Under the nose of a small teaching robot, this part holds the free roller that carries the front. Its datum is on the underside of a 1.6 mm circuit board, midway between two 3.2 mm holes that are 16 mm apart across the robot; the board ends 6 mm ahead, sensors begin 12 mm behind, and the floor is 14.9 mm below. The roller's axis lies 7 mm ahead and 8.9 below. The roller, moulded in acetal, is 12 mm thick in the middle and 23 long between shoulders, with pins 3 mm thick and 3.5 long. It presses up with 1.4 N when the robot brakes, must turn without grease, and should come out by hand when hair winds round it. The robot crosses mat edges 2 mm high. 20,000 a year.

The roller should snap in and run dry, so I want a springy, slippery plastic: acetal, injection moulded. The roller is acetal too, and acetal wears faster on itself than on another plastic and may squeak. At 0.7 N a pin, or 0.19 MPa on the 2 x 1.8 mm that the slit above it leaves, it still turns dry, but the roller would be better moulded in PBT.

Two arms reach down beside the roller, about 0.3 mm clear of each shoulder. Each has a 3.3 mm seat for the pin with a mouth of 2.5 mm below it, so the 3 mm pin has to force its way in and out. A 1 mm slit above the seat lets the front jaw spring. The running load pushes the pin up into its seat, away from the mouth. The arms end 11 mm down, which leaves 3.9 mm over the floor for a 2 mm mat.

The body is a 1.4 mm plate with 2 mm walls and a front wall arched over the roller. Two 6 mm bosses, tied to the walls by 1.2 mm ribs, take 2.9 mm tapping screws from above in pilots 7 mm deep. A screw 8 mm long reaches 6.4 mm into them. The clips need two side cores in the mould.

CAD program (build123d, mm):

```python
"""Roller cradle."""

from build123d import *

SIDES = (1, -1)  # left, right
DOWN = (Align.CENTER, Align.CENTER, Align.MAX)
DRAFT = 1  # degrees; the walls, ribs and bosses of this part lean by half of it
TAPPING_D = 2.9
PCB = 1.6
WHEEL_D = 43
MOTOR_H = 10
AXLE_Z = WHEEL_D / 2
BOARD_TOP = AXLE_Z - MOTOR_H / 2
BOARD_Z = BOARD_TOP - PCB
NOSE_Y = -78
CRADLE_Y, CRADLE_SCREW_X = -72, 8
CRADLE_W, CRADLE_BACK, CRADLE_CORNER, CRADLE_H, CRADLE_WALL, CRADLE_PLATE = 27.5, 8, 5, 6.5, 2, 1.4
CRADLE_BOSS, CRADLE_RIB = 6, 1.2
DIMPLE_Y, DIMPLE_D, DIMPLE_H = 1, 3.4, 0.5  # the swelling under the plate, between the bosses
CRADLE_PILOT = 2.3
PILOT_DEEP = 7
BOSS_H = 8.1
CLIP_PLAY, CLIP_BARB, CLIP_SLIT, SLIT_END = 0.3, 0.5, 1, 4  # the slit lets the front jaw spring
ROLLER_Y = -79
ROLLER_D = 12
ROLLER_PIN = 3
ARM_DROP, ARM_TIP = 11, 14.5  # the arm's tip before it is rounded
ROLLER_AT = (ROLLER_Y - CRADLE_Y, ROLLER_D / 2 - BOARD_Z)  # its axis in the cradle: y, z


def mirrored(half):
    """The whole outline from its half on +x."""
    return [*half, *((-x, *rest) for x, *rest in reversed(half))]


def rounded(corners):
    """A sketch from corners (x, y, radius)."""
    with BuildSketch() as shape:
        Polygon(*[c[:2] for c in corners], align=None)
        for x, y, radius in corners:
            if radius:
                fillet(shape.vertices().sort_by_distance((x, y, 0))[0], radius)
    return shape.sketch


def cradle_profile():
    """The cradle seen from the side, as (y, z): wall, and the arm that reaches down to the roller."""
    y = ROLLER_AT[0]
    return rounded([(CRADLE_BACK + 1, 0, 0), (NOSE_Y - CRADLE_Y - 1, 0, 0), (-ARM_TIP, -ARM_DROP, 2.6), (y + 3.5, -ARM_DROP, 1.5), (y + 7, -CRADLE_H, 2), (CRADLE_BACK + 1, -CRADLE_H, 0)])


def cradle_clip():
    """The keyhole that the roller's pin snaps into, as (y, z)."""
    mouth, z = (ROLLER_PIN - CLIP_BARB) / 2, ARM_DROP + ROLLER_AT[1]
    with BuildSketch() as clip:
        with Locations(ROLLER_AT):
            Circle((ROLLER_PIN + CLIP_PLAY) / 2)
            Polygon(*mirrored([(mouth + 0.8, -z - 0.5), (mouth, -1.3), (mouth, 0)]), align=None)
            SlotCenterPoint((0, 0), (0, -ROLLER_AT[1] - SLIT_END), CLIP_SLIT)
    return clip.sketch


x, front, nose = CRADLE_W / 2, -ARM_TIP - 1, NOSE_Y - CRADLE_Y
plan = [(x, front, 0), (x, CRADLE_BACK - CRADLE_CORNER, 2), (x - CRADLE_CORNER, CRADLE_BACK, 2)]
inner, corner, back = x - CRADLE_WALL, CRADLE_CORNER - 1.2, CRADLE_BACK - CRADLE_WALL
room = [(inner, front - 1, 0), (inner, back - corner, 0.8), (inner - corner, back, 0.8)]
bosses = [(s * CRADLE_SCREW_X, 0) for s in SIDES]
with BuildPart() as apron:  # front wall, arched over the roller
    with BuildSketch():
        with Locations((0, nose)):
            Rectangle(CRADLE_W - CRADLE_WALL, CRADLE_PLATE, align=(Align.CENTER, Align.MIN))
    extrude(amount=-CRADLE_H + 0.7, taper=DRAFT / 2)
    extrude(Plane.XZ * rounded(mirrored([(ROLLER_D - 1, -CRADLE_H, 0), (2, -2.1, 3)])), amount=ARM_TIP, mode=Mode.SUBTRACT)
with BuildPart() as cradle:
    extrude(rounded(mirrored(plan)), amount=-ARM_DROP - 1, taper=DRAFT / 2)
    extrude(rounded(mirrored(room)), amount=-ARM_DROP - 1, taper=-DRAFT / 2, mode=Mode.SUBTRACT)
    extrude(Plane.YZ * cradle_profile(), amount=CRADLE_W, both=True, mode=Mode.INTERSECT)
    extrude(rounded(mirrored([(inner + 1, nose + 1, 0), (inner + 1, back - corner, 0), (inner - corner, back + 1, 0)])), amount=-CRADLE_PLATE)
    add(apron.part)
    with BuildSketch(Plane.XY.offset(-CRADLE_PLATE)):  # ribs that tie the screw bosses to the walls
        with Locations(*bosses):
            Rectangle(CRADLE_RIB, CRADLE_BACK - 1, align=(Align.CENTER, Align.MIN))
        with Locations(*[(s * (inner - 0.5), 0) for s in SIDES]):
            Rectangle(2.5, CRADLE_RIB)
    extrude(amount=CRADLE_PLATE - CRADLE_H, taper=DRAFT / 2)
    with BuildSketch(Plane.XY.offset(-CRADLE_PLATE)):
        with Locations(*bosses):
            Circle(CRADLE_BOSS / 2)
    extrude(amount=CRADLE_PLATE - BOSS_H, taper=DRAFT / 2)
    with Locations((0, DIMPLE_Y, -CRADLE_PLATE)):
        Cone(DIMPLE_D / 2 - DIMPLE_H, DIMPLE_D / 2, DIMPLE_H, align=DOWN)
    with Locations(*bosses):
        Hole(CRADLE_PILOT / 2, PILOT_DEEP)
        Cone(CRADLE_PILOT / 2, TAPPING_D / 2 + 0.1, 0.4, align=DOWN, mode=Mode.SUBTRACT)
    extrude(Plane.YZ * cradle_clip(), amount=CRADLE_W, both=True, mode=Mode.SUBTRACT)

result = cradle.part
```
